This sleeve slides on a water nozzle's barrel to set its spray. Positions are from the barrel's rear face, with the sleeve at fog.

- Travel: 6 mm back (flush), 6 forward (jet), 12 forward (shut).
- Barrel: 53.8 mm diameter from 42 to 114, then 47.8 to 154, with an O-ring at 144 to 147. A collar ending at 42 stops the flush stroke. Two opposite slots take M8 dog-point screws at 92.
- Drive: an acetal ring turns in place, internal thread 80 × 4 mm, from 44 to 72. The water may push the sleeve with 300 N at most, at 8 bar.
- Baffle: 49 mm rim from 213.3 to 219.5; rubber face, 40 to 47 mm across, at 212.5.
- A knock should meet the sleeve before the baffle, except when flushing.
- Bumper: 78.3 mm bore, 170 to 208, two M4 screws at 186.
- Six yearly.

Water force comes first. The seal slides in a 48 mm bore, so I make the throat 44 mm and the mouth 52 mm, one on each side of it. At 8 bar the unbalanced rings of 289 and 314 mm² push with 231 or 251 N.

The mouth's straight land runs from 201 to 210.5 mm. Six forward, it surrounds the baffle's rim and leaves a 1.5 mm slit for the jet. Twelve forward, the step at 201 presses 0.5 mm into the rubber. At fog the water leaves along a cone that opens to 75 mm. The rim ends at 221, 1.5 mm ahead of the baffle.

The rear end is at 48, so the collar stops it after 6 mm. The outside thread there, 79.7 mm across, keeps at least 9 mm of full engagement. The 54 mm guide bore leaves 8 mm of wall, of which 6.5 mm hold the key screws' threads.

I turn it from 6061 bar and hard anodise it, so that seal, barrel and acetal run on a hard skin.

CAD program (OpenSCAD, mm):

```openscad
/*
Pattern sleeve. As drawn it gives fog; at half stroke its mouth covers the baffle and gives a jet; right forward it shuts on the baffle's seat.
Right back it flushes grit out. Save then, its rim stands ahead of the baffle, and takes a knock.
*/

$fn = 192;
eps = 0.01;

PITCH = 0.7;  // M4
SIDES = [1, -1];  // the two opposite ways along an axis
FLUSH = 6;  // drawn back so far past fog, the sleeve lets out the 6.35 ball of NFPA 1964; the pump's strainer keeps back what is larger
BARREL_NOSE = 48;
BARREL_L = 154;
COLLAR_TO = 42;
GUIDE_D = 54;
GUIDE_TO = 114;
GUIDE_Z = 92;
GUIDE_SEAT = 12;
GUIDE_SUNK = 1.5;
LEAD_PLAY = 0.3;
LEAD_D = 80;
SLEEVE_FROM = COLLAR_TO + FLUSH;
SLEEVE_THREAD_TO = 70;
SLEEVE_D = 70;
SLEEVE_HEAD = 78;
SLEEVE_TO = 221;
BUMPER_FROM = 170;
BUMPER_SCREW_Z = 16;
BUMPER_TAPPED = 9;
THROAT = 44;
SEAT_AT = 201;
MOUTH = 52;
MOUTH_L = 9.5;

lead = LEAD_D - LEAD_PLAY;
nose = BARREL_L + FLUSH;
guide = GUIDE_TO + FLUSH;
rim = SLEEVE_HEAD + 6;

// A blind tapped hole that goes down from z = 0.
module blind_thread(d, pitch, deep) {
    core = d - pitch;
    drilled = deep + 3 * pitch;
    rotate_extrude()
        polygon([
            [0, eps], [d / 2, eps], [d / 2, -deep], [core / 2, -deep],
            [core / 2, -drilled], [0, -drilled - 0.3 * core]
        ]);
}

// A counterbored hole that goes down from z = 0.
module guide_hole(d, seat, sunk, deep) {
    translate([0, 0, -deep])
        cylinder(d = d, h = deep + eps);
    translate([0, 0, -sunk])
        cylinder(d = seat, h = sunk + eps);
}

module turned_sleeve() {
    rotate_extrude()
        polygon([
            [GUIDE_D / 2, SLEEVE_FROM + 1],
            [GUIDE_D / 2 + 1, SLEEVE_FROM],
            [lead / 2 - 2, SLEEVE_FROM],
            [lead / 2, SLEEVE_FROM + 2],
            [lead / 2, SLEEVE_THREAD_TO - 2],
            [lead / 2 - 2, SLEEVE_THREAD_TO],
            [SLEEVE_D / 2, SLEEVE_THREAD_TO],
            [SLEEVE_D / 2, BUMPER_FROM - 8],
            [rim / 2 - 2.5, BUMPER_FROM - 8],
            [rim / 2, BUMPER_FROM - 5.5],
            [rim / 2, BUMPER_FROM],
            [SLEEVE_HEAD / 2, BUMPER_FROM],
            [SLEEVE_HEAD / 2, SLEEVE_TO - 0.5],
            [SLEEVE_HEAD / 2 - 0.5, SLEEVE_TO],
            [(SLEEVE_HEAD - 3) / 2, SLEEVE_TO],
            [MOUTH / 2, SEAT_AT + MOUTH_L],
            [MOUTH / 2, SEAT_AT],
            [THROAT / 2, SEAT_AT],
            [THROAT / 2, nose + 20],
            [BARREL_NOSE / 2, nose + 3],
            [BARREL_NOSE / 2, guide + 9],
            [GUIDE_D / 2, guide + 1]
        ]);
}

difference() {
    turned_sleeve();

    for (s = SIDES) {
        translate([0, s * SLEEVE_D / 2, GUIDE_Z])
            rotate([-s * 90, 0, 0])
                guide_hole(8, GUIDE_SEAT, GUIDE_SUNK, 15);

        translate([s * SLEEVE_HEAD / 2, 0, BUMPER_FROM + BUMPER_SCREW_Z])
            rotate([0, s * 90, 0])
                blind_thread(4, PITCH, BUMPER_TAPPED);
    }
}
```
